An embroidery machine moves its cloth beam with two toothed belts, driven by one cross shaft low in the base. This part carries one end of that shaft.

- Datum: top of a welded steel pad, 20 x 66 mm, midway between its two M6 threads. The threads are 48 mm apart, across the shaft.
- Shaft axis: 25.15 mm above the pad, parallel to its short side.
- Bearing: 15 x 32 x 9 mm ball bearing, fitted from the outboard side and flush with that face, which stands 7.5 mm outboard of the threads' line. A 24 mm pulley hub runs against its inner ring.
- Load: up to 550 N on the shaft, horizontal, along the line of the threads, varying at every stitch.
- Room: 90 mm above the pad.
- Indoor, dry, some lint.
- 300 a year.

The bearing and the two threads nearly draw this block. I mill it from 6061-T6, 62 x 48 x 15 mm.

The 31.99 mm seat is 9 mm deep, which grips the outer ring and leaves it flush. Behind it a 27 mm bore leaves a shoulder for the outer ring and stays clear of the inner one. The 15 mm thickness is that 9 mm seat plus a 6 mm shoulder.

Two 6.6 mm holes run the full height beside the bore, with 4.7 mm of wall between. Long screws then clamp the whole block onto its pad and no feet are needed.

The belt tips the block with 550 N x 25.2 mm = 13.9 N m. The far screw works 55 mm from the tipping edge, so it sees about 250 N, which is little for M6.

The part in build123d (millimetres):

```python
"""Y bearing block. The brief's datum lies at X 311, Y 0, Z -142; the shaft runs along X, and outboard is +X."""

from math import pi
from build123d import *

PAD_T = 8
FLOOR_Z = -150
BELT_PITCH = 5
PITCH_LINE = 0.57
SMALL_TEETH = 20
BEARING_D = 32
BEARING_W = 9
SHOULDER_D = 27
PRESS_FIT = 0.01
REAMER_ROOM = 0.55
SEAT_D = BEARING_D - PRESS_FIT
Y_BED_T = 10
Y_BRACKET_T = 5
Y_BLOCK_H = 48
Y_BEARING_X = (303.5, 318.5)
Y_BLOCK_SCREW = 24
CLAMP_T = 7
CLAMP_CHANNEL = 1.5
Y_RAIL_Z, PAD_Z = FLOOR_Z + Y_BED_T, FLOOR_Z + PAD_T
Y_BLOCK_Z = Y_RAIL_Z + 28  # height of an HGH15 block
PULLEY_R = SMALL_TEETH * BELT_PITCH / pi / 2 - PITCH_LINE
Y_CLAMP_Z = Y_BLOCK_Z + Y_BRACKET_T + CLAMP_T
Y_SHAFT_Z = Y_CLAMP_Z - CLAMP_CHANNEL - PULLEY_R
PITCH = {2: 0.4, 2.5: 0.45, 3: 0.5, 4: 0.7, 5: 0.8, 6: 1, 8: 1.25, 12: 1.75, 16: 1.5}  # M16: fine thread
CLEARANCE = {3: 3.4, 4: 4.5, 5: 5.5, 6: 6.6, 8: 9}
SUNK_HEAD = {3: 6.72, 4: 8.96, 5: 11.2}  # ISO 10642


def about(middle, size):
    return (middle - size / 2, middle + size / 2)


def point(axis, level, u, v):
    return {"X": Vector(level, u, v), "Y": Vector(u, level, v), "Z": Vector(u, v, level)}[axis]


def facing(way, origin, turn=0):
    """A place whose own z points along way, such as "-Y"."""
    normal = point(way[1], int(way[0] + "1"), 0, 0)
    return Location(Plane(origin, x_dir=(0, 1, 0) if way[1] == "X" else (1, 0, 0), z_dir=normal)) * Rot(Z=turn)


PAD_HOLES = [(0, side * Y_BLOCK_SCREW) for side in (-1, 1)]


def outline(*corners):
    """A polygon; a third number rounds that corner."""
    with BuildSketch(mode=Mode.PRIVATE) as sketch:
        turning = sum(a[0] * b[1] - b[0] * a[1] for a, b in zip(corners, corners[1:] + corners[:1]))
        Polygon(*[corner[:2] for corner in corners[:: 1 if turning > 0 else -1]], align=None)
        for u, v, *radius in corners:
            if radius and radius[0]:
                fillet(sketch.vertices().sort_by_distance((u, v, 0))[0], radius[0])
    return sketch.sketch


def rect(u, v, r=0):
    return outline((u[0], v[0], r), (u[1], v[0], r), (u[1], v[1], r), (u[0], v[1], r))


def pad(axis, span, *sketches, mode=Mode.ADD):
    plane = {"X": Plane.YZ, "Y": Plane.XZ, "Z": Plane.XY}[axis]
    faces = [Pos(point(axis, min(span), 0, 0)) * (plane * face) for sketch in sketches for face in sketch.faces()]
    extrude(faces, amount=abs(span[1] - span[0]), dir=point(axis, 1, 0, 0), mode=mode)


def holes(kind, axis, d, span, centres, sink=0, blind=False):
    """Holes that enter at span[0]. A blind thread or reamed seat stands on a deeper pilot hole; sink is a countersink's diameter."""
    depth, way = abs(span[1] - span[0]), ("+" if span[1] > span[0] else "-") + axis
    pilot_d, pilot_l = (round(d - PITCH[d], 1), 2 * PITCH[d]) if kind == "tap" else (round(d - 0.2, 1), REAMER_ROOM)
    with Locations(*[facing(way, point(axis, span[0], *centre)) for centre in centres]):
        base = (Align.CENTER, Align.CENTER, Align.MIN)
        Cylinder(d / 2, depth, align=base, mode=Mode.SUBTRACT)
        if blind:
            Cylinder(pilot_d / 2, depth + pilot_l, align=base, mode=Mode.SUBTRACT)
        if sink:
            Cone(sink / 2, d / 2, (sink - d) / 2, align=base, mode=Mode.SUBTRACT)


def clear(axis, thread, span, centres, sunk=False):
    holes("drill", axis, CLEARANCE[thread], span, centres, sink=SUNK_HEAD[thread] if sunk else 0)


def seat(axis, d, span, centres):
    """A bored seat or counterbore with a flat floor."""
    holes("bore", axis, d, span, centres)


with BuildPart() as part:
    pad("X", Y_BEARING_X, rect(about(0, 62), (PAD_Z, PAD_Z + Y_BLOCK_H)))
    holes("bore", "X", SEAT_D, (Y_BEARING_X[1], Y_BEARING_X[1] - BEARING_W), [(0, Y_SHAFT_Z)], sink=BEARING_D + 1)  # 6002
    seat("X", SHOULDER_D, (Y_BEARING_X[1] - BEARING_W, Y_BEARING_X[0]), [(0, Y_SHAFT_Z)])
    clear("Z", 6, (PAD_Z + Y_BLOCK_H, PAD_Z), [(sum(Y_BEARING_X) / 2, y) for _, y in PAD_HOLES])

result = part.part
```
